Wanted: a loose shelf for a vacuum drying oven, two an oven, 2,400 a year. It carries one tray, 330 × 300 × 30 and 10 kg, and is drawn out by hand for loading and cleaning.

The chamber is 415 wide. On each side wall is a flat ledge, 23 wide and 340 long; all heights count from its top. The next pair of ledges is 130 higher. Over the upper shelf a temperature probe crosses at 54, and the tray has to pass below it.

From the chamber's mouth to the pipe ends at its rear there are 361 mm.

The chamber reaches 250 °C. In a vacuum hardly any heat comes through the air, so it has to come by radiation and from the ledges through the shelf. Solvent vapours occur, and the shelf is wiped with alcohol.

The load and part of the heat enter at the ledges, so the shelf ends on each side in a flat runner that lies on the ledge along nearly its whole depth. Over the runners it is 412 mm wide, which leaves 1.5 mm to each wall. Their corners are rounded to R4, so that they don't catch when the shelf goes in askew.

The deck is 376 × 340 mm, larger than the tray all round. It lies 18 mm above the ledges. With the 30 mm tray that makes 48 mm, so 6 mm remain below the probe.

I fold it from 1.2 mm 304, laser-cut, deburred and passivated. As a flat sheet the deck would have only 340 × 1.2³ / 12 = 49 mm⁴ against sagging. Lips 9 mm high at front and rear raise that about tenfold, and give the hand a folded edge. But the fingers also reach the lips' lower edges, which are cut, and which deburring alone would leave sharp. So all cut edges are broken by 0.3 mm before the sheet is folded; the model shows the break on these lower edges.

With the tray's 10 kg on 330 mm of a 400 mm span, and the shelf's own 1.4 kg, I estimate about 107 MPa at the lips' lower edges, with their breaks counted in. At 250 °C 304 yields from about 120 MPa, so the margin is thin. This is still to be tested, and hot.

The deck has no holes, so spilt powder can't fall through it.

The model, in FreeCAD:

```python
"""Shelf. A plain deck with a lip at front and rear; its bevelled skirts end in runners, which take heat from the rails."""

import math
import FreeCAD as App
import Part
from FreeCAD import Vector

CHAMBER_W = 415
SHELF_W, SHELF_D, SHELF_H, SHELF_T, SHELF_BEVEL, SHELF_LIP = 396, 340, 18, 1.2, 10, 9
SHELF_PLAY = 1.5
RUNNER_R = 4
EDGE_BREAK = 0.3  # on all cut edges; drawn on the lips' lower ones, which the fingers reach
BACK = Vector(0, 1, 0)
FRONT = Vector(0, -1, 0)
DOWN = Vector(0, 0, -1)


def bent(points, radii):
    """Edges along the points, with an arc of the given radius at each corner."""
    edges, start = [], points[0]
    for o, p, q, r in zip(points, points[1:], points[2:], radii):
        a, b = (p - o).normalize(), (q - p).normalize()
        turn = a.getAngle(b) / 2
        first = p - a * (r * math.tan(turn))
        middle = p + (b - a).normalize() * (r / math.cos(turn) - r)
        last = p + b * (r * math.tan(turn))
        edges.append(Part.LineSegment(start, first).toShape())
        edges.append(Part.Arc(first, middle, last).toShape())
        start = last
    edges.append(Part.LineSegment(start, points[-1]).toShape())
    return edges


def folded(points, normal, t, r=None):
    """Section of a sheet that lies to the left of the path, bent at each corner with the inside radius r."""
    r = r or t
    ways = [(b - a).normalize() for a, b in zip(points, points[1:])]
    lefts = [normal.cross(way) for way in ways]
    others = [p + (a + b) * (t / (1 + a.dot(b))) for p, a, b in zip(points, lefts[:1] + lefts, lefts + lefts[-1:])]
    radii = [r + t if a.cross(b).dot(normal) > 0 else r for a, b in zip(ways, ways[1:])]
    other_radii = [2 * r + t - radius for radius in radii]
    edges = bent(points, radii)
    edges.append(Part.LineSegment(points[-1], others[-1]).toShape())
    edges += bent(others[::-1], other_radii[::-1])
    edges.append(Part.LineSegment(others[0], points[0]).toShape())
    return Part.Face(Part.Wire(edges))


def flange(start, end, inward, rise, height, t):
    """A square flange with its bend, along the outside corner from start to end of a sheet that lies inward."""
    path = [start + inward * (3 * t), start, start + rise * height]
    return folded(path, rise.cross(inward), t).extrude(end - start)


side, deck, knee, runner = SHELF_W / 2, SHELF_W / 2 - SHELF_BEVEL, SHELF_H - SHELF_BEVEL, CHAMBER_W / 2 - SHELF_PLAY
half = [(runner, SHELF_T), (side, SHELF_T), (side, knee), (deck, SHELF_H)]
length = SHELF_D - 4 * SHELF_T
path = [Vector(x, -length / 2, z) for x, z in half + [(-x, z) for x, z in reversed(half)]]
shelf = folded(path, FRONT, SHELF_T).extrude(BACK * length)

corners = [e for e in shelf.Edges if abs(e.CenterOfMass.x) > runner - 0.01 and e.Length < 2 * SHELF_T]
shelf = shelf.makeFillet(RUNNER_R, corners)

lips = [
    flange(Vector(1.5 - deck, y, SHELF_H), Vector(deck - 1.5, y, SHELF_H), inward, DOWN, SHELF_LIP, SHELF_T)
    for y, inward in ((-SHELF_D / 2, BACK), (SHELF_D / 2, FRONT))
]

shelf = shelf.multiFuse(lips).removeSplitter()

lip_rims = [e for e in shelf.Edges if abs(e.CenterOfMass.z - (SHELF_H - SHELF_LIP)) < 0.01]
result = shelf.makeChamfer(EDGE_BREAK, lip_rims)
Part.show(result)
```
